This is the load platform of a warehouse robot. Racks and other modules from several suppliers bolt to it. 500 are needed a year.

- Datum: the middle of the plan; x runs to the rear. Outline: 804 × 590 mm, corners of 70 mm radius, front bowed to about 1,349 mm radius.
- It rests on eight posts with M8 threads 8 mm deep, at (−208, ±64), (−131, ±176), (305, ±44) and (336, ±230). The posts end 38 mm below the top face.
- A shell ledge, 32 mm wide inside the outline, lies 37 mm below the top. A light band on it reaches to 22.5 mm below the top.
- Load: 300 kg, on the end fixings alone or on a patch 200 mm square.
- At least 16 M8 threads near the edge, with nothing dropping through into the electronics.
- A socket with an M12 × 1 barrel, 19 mm long above a hexagon 17 mm across flats, at (140, 230), ending below the top face.
- Target mass: under 14 kg.

A 6 mm steel plate would weigh about 22 kg and hold only short threads. A ribbed aluminium casting puts metal where the load runs. At 500 a year a sand pattern pays and a die does not.

The skin is 5 mm, on ribs 33 mm deep and 4.5 mm thick at their free edge. Two 8 mm ribs run from the nose through the front posts to the rear ones. Ribs and bosses step up near the rim and clear ledge and light band. Two cross ribs of 14 mm with central bosses feed the neighbouring crossings as the metal freezes. Pocket walls have 2° of draft.

Eight counterbores sink the M8 screw heads. Twenty M8 threads, 12 mm deep and blind, stand in their own bosses round the edge. The socket screws in from below.

Rib stress is estimated under 50 MPa, with 0.5 mm of sag; a load test must confirm both.

CAD program (CadQuery, mm):

```python
"""Deck. z = 0 is the floor under the robot, 317 below the top face. With 300 kg on the two end rows, or on a patch 200 square in the middle, its ribs see under 50 MPa and its rim sags 0.5."""

from math import atan2, copysign, cos, degrees, radians, sin, tan
import cadquery as cq

SIDES = (-1, 1)
LENGTH, WIDTH, HEIGHT = 804, 590, 317
END, SIDE = LENGTH / 2, WIDTH / 2
CORNER_R = 70
BOW_ANGLE = 10
BOW_FLAT = 3  # a short flat between the bow and each corner
BOW_R = (SIDE - BOW_FLAT * cos(radians(BOW_ANGLE)) - CORNER_R * (1 - sin(radians(BOW_ANGLE)))) / sin(radians(BOW_ANGLE))
SIDE_FRONT = -END + BOW_R * (1 - cos(radians(BOW_ANGLE))) + BOW_FLAT * sin(radians(BOW_ANGLE)) + CORNER_R * cos(radians(BOW_ANGLE))
SIDE_REAR, REAR_FLAT = END - CORNER_R, SIDE - CORNER_R
AXLE_X = 15
RIM_Z = 296
PORT_D = 12
DECK_T = 5
KEEL_Z, KEEL_INSET, KEEL_STEP, KEEL_ANGLE = 279, 38, 3, 60  # inside the shell's ledge, ribs and bosses step and slope down past the rim
BEVEL_H, BEVEL_ANGLE = 11, 30  # the flank of a 60 degree chamfer mill
BEVEL_W = BEVEL_H * tan(radians(BEVEL_ANGLE))
DECK_RIM, RIB_T, SPINE_T, CAST_DRAFT, POCKET_R, ROOT_R = 10, 4.5, 8, 2, 4, 3
POSTS = [(-208, 64), (-131, 176), (305, 44), (336, 230)]
POST_HOLES = [(x, s * y) for x, y in POSTS for s in SIDES]
OUTLET_AT = (140, 230)
BIG_BORE, EDGE_THREAD = 14, 8  # the edge holes are M8, for a rack or other top module
BIG_DEPTH, BIG_BOSS, EDGE_DEPTH, EDGE_DRILLED, SMALL_BOSS = 12, 30, 12, 15, 18
OUTLET_DEPTH = 4
OUTLET_SEAT = 34
EDGE_INSET, REAR_INSET, EDGE_PITCH, EDGE_FIRST, END_HOLE_Y = 19, 21, 71, 56, (-88, -24, 24, 88)
FEED_BOSSES = [(AXLE_X + way * EDGE_FIRST, 0) for way in SIDES]
FEED_T = 14  # from these two bosses the melt feeds the crossings of the ribs beside them
EDGE_HOLES = (
    [(AXLE_X + way * (EDGE_FIRST + k * EDGE_PITCH), s * (SIDE - EDGE_INSET)) for s in SIDES for way in SIDES for k in range(3)]
    + [(END - REAR_INSET, y) for y in END_HOLE_Y]
    + [(-END + BOW_R - ((BOW_R - EDGE_INSET) ** 2 - y**2) ** 0.5, y) for y in END_HOLE_Y]
)


def toward(heading):
    """The unit vector along heading."""
    return cq.Vector(cos(radians(heading)), sin(radians(heading)), 0)


def trace(start, heading, steps):
    """Edges from start along heading. A step is a length, or (radius, angle) for an arc, positive to the left."""
    at, edges = cq.Vector(start), []
    for step in steps:
        if isinstance(step, tuple):
            radius, angle = step
            arm = heading + (-90 if angle > 0 else 90)
            centre = at - toward(arm) * radius
            end = centre + toward(arm + angle) * radius
            edges.append(cq.Edge.makeThreePointArc(at, centre + toward(arm + angle / 2) * radius, end))
            heading += angle
        else:
            end = at + toward(heading) * step
            edges.append(cq.Edge.makeLine(at, end))
        at = end
    return edges


def beside(start, heading, steps, gap):
    """The same trace, gap further to its left."""
    moved = cq.Vector(start) + toward(heading + 90) * gap
    return trace(moved, heading, [(s[0] - gap * (1 if s[1] > 0 else -1), s[1]) if isinstance(s, tuple) else s for s in steps])


FRONT_STEPS = [(CORNER_R, 90 - BOW_ANGLE), BOW_FLAT, (BOW_R, 2 * BOW_ANGLE), BOW_FLAT, (CORNER_R, 90 - BOW_ANGLE)]
REAR_STEPS = [(CORNER_R, 90), 2 * REAR_FLAT, (CORNER_R, 90)]
SIDE_LENGTH = SIDE_REAR - SIDE_FRONT


def plan(inset=0, z=0):
    """The robot's outline seen from above."""
    edges = beside((SIDE_REAR, SIDE), 180, [SIDE_LENGTH, *FRONT_STEPS, SIDE_LENGTH, *REAR_STEPS], inset)
    return cq.Wire.assembleEdges(edges).moved(cq.Location(cq.Vector(0, 0, z)))


def deck_ribs():
    """Each rib from end to end, with its thickness; they run through the bosses, two thick ones carry the nose, and two short ones feed these as they freeze."""
    (x1, y1), (x2, y2), (x3, y3), (x4, _) = POSTS
    mid, rim_x, rim_y = AXLE_X + EDGE_FIRST, END - DECK_RIM, SIDE - DECK_RIM + 2
    ribs = [((x, -rim_y), (x, rim_y)) for x in (-298, x1, AXLE_X - EDGE_FIRST, mid, AXLE_X + EDGE_FIRST + 2 * EDGE_PITCH)]
    ribs += [((x2, -y2), (x2, y2)), ((x3, -y2), (x3, y2)), ((OUTLET_AT[0], y2), (OUTLET_AT[0], rim_y))]
    spines = []
    for s in SIDES:
        ribs += [((x3, s * y3), (rim_x + 2, s * y3)), ((-rim_x + 9, s * y2), (rim_x + 2, s * y2)), ((x4, s * y2), (x4, s * rim_y))]
        spines += [((-rim_x, s * y1), (x1, s * y1)), ((x1, s * y1), (x3, s * y3))]
    feeds = [[(x, s * (y1 + (y3 - y1) * (x - x1) / (x3 - x1))) for s in SIDES] for x, _ in FEED_BOSSES]
    return [(cq.Vector(a), cq.Vector(b), t) for ends, t in ((ribs, RIB_T), (spines, SPINE_T), (feeds, FEED_T)) for a, b in ends]


def deck_pockets(stock):
    """The hollows between rim, ribs and bosses."""
    deep = HEIGHT - DECK_T - KEEL_Z + stock
    mouths = cq.Sketch().face(plan(DECK_RIM))
    mouths = mouths.push([*POST_HOLES, OUTLET_AT, *FEED_BOSSES]).circle(BIG_BOSS / 2, mode="s")
    for x, y in EDGE_HOLES:
        if abs(y) > REAR_FLAT:
            at, angle = (x, y + copysign(EDGE_INSET, y)), 90
        else:
            at, angle = (x + copysign(EDGE_INSET, x), y), 0
        mouths = mouths.push([at]).slot(2 * EDGE_INSET, SMALL_BOSS, angle=angle, mode="s")
    for a, b, thick in deck_ribs():
        along, middle = b - a, (a + b) * 0.5
        mouths = mouths.push([(middle.x, middle.y)]).rect(along.Length + RIB_T, thick, angle=degrees(atan2(along.y, along.x)), mode="s")
    pockets = []
    for mouth in mouths.reset().clean().faces().vals():
        edge = mouth.outerWire().offset2D(-POCKET_R)[0].offset2D(POCKET_R + stock * tan(radians(CAST_DRAFT)))[0]
        pocket = (
            cq.Workplane("XY", origin=(0, 0, KEEL_Z - stock))
            .add(edge.moved(cq.Location(cq.Vector(0, 0, KEEL_Z - stock))))
            .toPending()
            .extrude(deep, taper=CAST_DRAFT)
            .faces(">Z")
            .edges()
            .fillet(ROOT_R)
        )
        pockets.append(pocket.val())
    return cq.Compound.makeCompound(pockets)


def deck_casting(stock=0):
    """The deck as cast, parted at the pockets' floor, with stock on its top, its bevel and the faces of rim, ribs and bosses."""
    slope, waist, step = tan(radians(CAST_DRAFT)), HEIGHT - (DECK_T if stock else BEVEL_H), RIM_Z - KEEL_STEP
    drafted = lambda z: plan((HEIGHT - BEVEL_H - z) * slope, z)
    ramped = lambda z: plan(KEEL_INSET + (step - z) / tan(radians(KEEL_ANGLE)), z)
    rim = cq.Solid.makeLoft([drafted(RIM_Z - stock), drafted(waist), plan(BEVEL_W - stock / 2, HEIGHT + stock)], True)
    keel = cq.Solid.makeLoft([ramped(KEEL_Z - stock), ramped(step), plan(KEEL_INSET, RIM_Z)], True)
    return cq.Workplane(obj=rim).union(cq.Workplane(obj=keel)).cut(deck_pockets(stock))


outlet_seat = cq.Workplane("XY", origin=(*OUTLET_AT, KEEL_Z)).circle(OUTLET_SEAT / 2).extrude(RIM_Z - KEEL_Z)

result = (
    deck_casting()
    .copyWorkplane(cq.Workplane("XY", origin=(0, 0, HEIGHT)))
    .pushPoints(POST_HOLES)
    .cboreHole(9, BIG_BORE, BIG_DEPTH)
    .pushPoints(EDGE_HOLES)
    .hole(EDGE_THREAD, EDGE_DEPTH)
    .pushPoints(EDGE_HOLES)
    .hole(6.8, EDGE_DRILLED)
    .pushPoints([OUTLET_AT])
    .cboreHole(PORT_D, BIG_BORE, OUTLET_DEPTH)
    .cut(outlet_seat)
)
```
